- Joins a levelling caster to the underside of a frame bar on a mobile inspection gantry.
- Bar: aluminium, 40 mm wide, with a slot for M8 nuts along the middle of its underside. It runs centrally over the caster.
- Caster: flat flange 73 mm square and 6 mm thick, with four 7 mm holes on a 58 mm square.
- At some casters the end of a second 40 mm bar rests on the part's top face and covers a caster hole. Nothing may stand above that face, nor between part and flange.
- Load: the machine weighs 87 kg. On an uneven floor three casters may carry it all, 285 N each.
- Indoor use at floor level; total machine mass matters.
- 800 a year.

The caster's holes lie 29 mm from the centre line, but the bar ends at 20 mm, so the caster cannot be screwed to the bar directly. A square plate of 80 mm covers the flange with 3.5 mm to spare.

Two M8 screws, 44 mm apart on the centre line, go up into the slot. Their heads are countersunk in the underside, where the flange covers them. Four M6 screws go down through the caster, countersunk in the top face so that a second bar can lie over them.

At 10 mm thick, 5.5 mm stays above each M8 cone and 6.5 mm below each M6 cone. I mill the plate from 6061: it weighs about 0.16 kg, where steel would weigh 0.47 kg and add 2.5 kg to a machine with eight. Black anodising protects it near the floor.

CAD program (build123d, mm):

```python
"""Caster plate."""

from build123d import *

CASTER_HOLES = 58
CASTER_PLATE, CASTER_PLATE_T, CASTER_PLATE_SCREWS, PLATE_CORNER = 80, 10, 44, 2
CLEARANCE = {3: 3.4, 4: 4.5, 5: 5.5, 6: 6.6, 8: 9}
COUNTERSINK = {3: 6.8, 6: 13.6, 8: 18}
Z = Vector(0, 0, 1)


def corners(width, height, centre=(0, 0)):
    return [(centre[0] + i * width / 2, centre[1] + j * height / 2) for i, j in ((1, 1), (-1, 1), (-1, -1), (1, -1))]


def outline(points):
    """A sketch through (x, y) or (x, y, corner radius)."""
    with BuildSketch() as sketch:
        Polygon(*(p[:2] for p in points), align=None)
        for x, y, radius in (p for p in points if len(p) == 3):
            fillet(sketch.vertices().sort_by_distance((x, y, 0))[0], radius)
    return sketch.sketch


def facing(normal, points):
    return Locations(*(Plane(origin=p, z_dir=normal).location for p in points))


def level(z, points):
    return Locations(*((x, y, z) for x, y in points))


def across(size):
    return -size / 2, size / 2


def slab(size, radius, z0, z1, mode=Mode.ADD):
    extrude(Plane.XY.offset(z0) * outline([(*p, radius) for p in corners(*size)]), z1 - z0, mode=mode)


def countersink(d, depth):
    CounterSinkHole(CLEARANCE[d] / 2, COUNTERSINK[d] / 2, depth, 90)


with BuildPart() as plate:
    slab((CASTER_PLATE, CASTER_PLATE), PLATE_CORNER, 0, CASTER_PLATE_T)
    with level(CASTER_PLATE_T, corners(CASTER_HOLES, CASTER_HOLES)):
        countersink(6, CASTER_PLATE_T)
    with facing(-Z, [(x, 0, 0) for x in across(CASTER_PLATE_SCREWS)]):
        countersink(8, CASTER_PLATE_T)

result = plate.part
```
